Here's the core of a 40 mm omniwheel. It holds six barrel-shaped rollers in two rows and takes its drive from a hexagonal hub, 9 mm across flats.

Zero is the wheel's mid-plane on its axis. The rows lie at +8 and -8 mm, three rollers each, the second row turned by 60 degrees. Each roller's axis is a tangent, 13.25 mm from the wheel's axis. A roller is 13.5 mm thick in the middle and 20.2 mm long, and its outline follows the 40 mm circle. It turns on a loose steel pin, 2 mm across and 23.5 to 23.8 mm long, which must not be able to creep out.

A cap closes each row from the plane of its pins outward. Between the rollers it has 2 x 2 mm pegs at 9.5 mm radius and 2.2 mm tapping screws at 15.5 mm, which go 7 mm deep.

The wheel carries 7 N and 0.15 N m, and only rollers may touch the floor. Three a year.

The six pockets have sharp inner corners, which a milling cutter can't leave, and the pin seats are small blind half-rounds. At three a year I sinter the carrier in PA12, which asks for no tooling. Only the hexagon needs a true size. It is sintered at 9.05 mm, which can stray by 0.2 mm or so, and I try each one on its hub: a tight one is filed until it slides on, a loose one is sintered again a little smaller.

The body is 38 mm across, so the lugs stay 1 mm off the floor. It ends at the pins' planes, 16 mm apart. Each pin then lies in an open half seat, 2.1 mm wide, and the cap shuts it in. The seats are 24.2 mm long and blind at both ends, so a pin can't creep out. They leave under 0.5 mm of wall to the rim, so I make them no longer.

The pockets are 20.6 mm long, which gives a roller 0.2 mm at each end, and their curved floors stay 0.5 mm behind it. A 1.6 mm web remains between the rows. The 1.7 mm screw pilots run right through it, while the screws stop 0.2 mm above it, clear of the roller on the other side. The peg holes are 2.2 mm.

CAD program (build123d, mm):

```python
"""Omniwheel carrier. A middle web with three lugs on each side, the two rows half a step apart. It ends at the planes of the pins."""

import math
from build123d import *

WHEEL_D = 40
LEAD_IN = 0.3
CARRIER_D = 38
WEB_T = 1.6
ROLLERS_A_ROW = 3
ROLLER_D = 13.5
ROLLER_AT = (WHEEL_D - ROLLER_D) / 2
ROW_AT = 8
POCKET_L, POCKET_GAP = 20.6, 0.5
PIN_SEAT_D, PIN_SEAT_L, PIN_SEAT_CHAMFER = 2.1, 24.2, 0.3  # blind at both ends, half in the carrier and half in its cap
HEX_BORE = 9.05
PEG_AT, PEG_D, PEG_L, PEG_PLAY = 9.5, 2, 2, 0.2
LUG_SCREW_AT = 15.5
LUG_PILOT = 1.7


def polar(radius, angle):
    return radius * math.cos(math.radians(angle)), radius * math.sin(math.radians(angle))


def circles(part, diameter):
    """The round edges of that diameter."""
    return part.edges().filter_by(GeomType.CIRCLE).filter_by(lambda e: abs(2 * e.radius - diameter) < 1e-4)


def ends(edges, axis=Axis.Z):
    """The first and the last of some edges along an axis."""
    groups = edges.group_by(axis)
    return groups[0] + groups[-1]


ROLLER_ANGLES = [90 + 360 / ROLLERS_A_ROW * k for k in range(ROLLERS_A_ROW)]
LUG_ANGLES = [angle + 180 / ROLLERS_A_ROW for angle in ROLLER_ANGLES]
ROLLER_SEATS = [*((ROW_AT, angle) for angle in ROLLER_ANGLES), *((-ROW_AT, angle) for angle in LUG_ANGLES)]
ROWS = [Plane.XY.offset(ROW_AT), Plane.XY.rotated((180, 0, 0)).offset(ROW_AT)]  # the row at -8 is the one at +8 turned over
PEGS = [polar(PEG_AT, angle) for angle in LUG_ANGLES]
LUG_SCREWS = [polar(LUG_SCREW_AT, angle) for angle in LUG_ANGLES]


def barrel_radius(along):
    """A roller's radius at a distance from its middle: its outline lies on the wheel's circle."""
    return math.sqrt((WHEEL_D / 2) ** 2 - along**2) - ROLLER_AT


def pockets():
    """The room for a row of rollers, seen along the axle."""
    half = POCKET_L / 2
    corner, belly = (ROLLER_AT - barrel_radius(along) - POCKET_GAP for along in (half, 0))
    with BuildSketch() as pocket:
        with BuildLine():
            Polyline((corner, half), (WHEEL_D / 2, half), (WHEEL_D / 2, -half), (corner, -half))
            ThreePointArc((corner, -half), (belly, 0), (corner, half))
        make_face()
    with BuildSketch() as row:
        with PolarLocations(0, ROLLERS_A_ROW, start_angle=ROLLER_ANGLES[0]):
            add(pocket.sketch)
    return row.sketch


def pin_seat():
    with BuildPart() as seat:
        Cylinder(PIN_SEAT_D / 2, PIN_SEAT_L)
        chamfer(circles(seat, PIN_SEAT_D), PIN_SEAT_CHAMFER)
    return seat.part


def roller_seat(row, angle):
    return Rot(0, 0, angle) * Pos(ROLLER_AT, 0, row) * Rot(90, 0, 0)


row_pockets, seat = pockets(), pin_seat()
with BuildPart() as carrier:
    Cylinder(CARRIER_D / 2, 2 * ROW_AT)
    with BuildSketch():
        RegularPolygon(HEX_BORE / 2, 6, major_radius=False)
    extrude(amount=ROW_AT, both=True, mode=Mode.SUBTRACT)
    chamfer(ends(carrier.edges().filter_by(GeomType.LINE).filter_by(Plane.XY)), LEAD_IN)
    for row in ROWS:
        extrude(row * row_pockets, amount=WEB_T / 2 - ROW_AT, dir=row.z_dir, mode=Mode.SUBTRACT)
        with Locations(row):
            with Locations(*PEGS):
                CounterSinkHole((PEG_D + PEG_PLAY) / 2, (PEG_D + PEG_PLAY) / 2 + LEAD_IN, PEG_L + LEAD_IN, 90)
            with Locations(*LUG_SCREWS):
                CounterSinkHole(LUG_PILOT / 2, LUG_PILOT / 2 + LEAD_IN, ROW_AT + WEB_T, 90)
    with Locations(*[roller_seat(*at) for at in ROLLER_SEATS]):
        add(seat, mode=Mode.SUBTRACT)

result = carrier.part
```
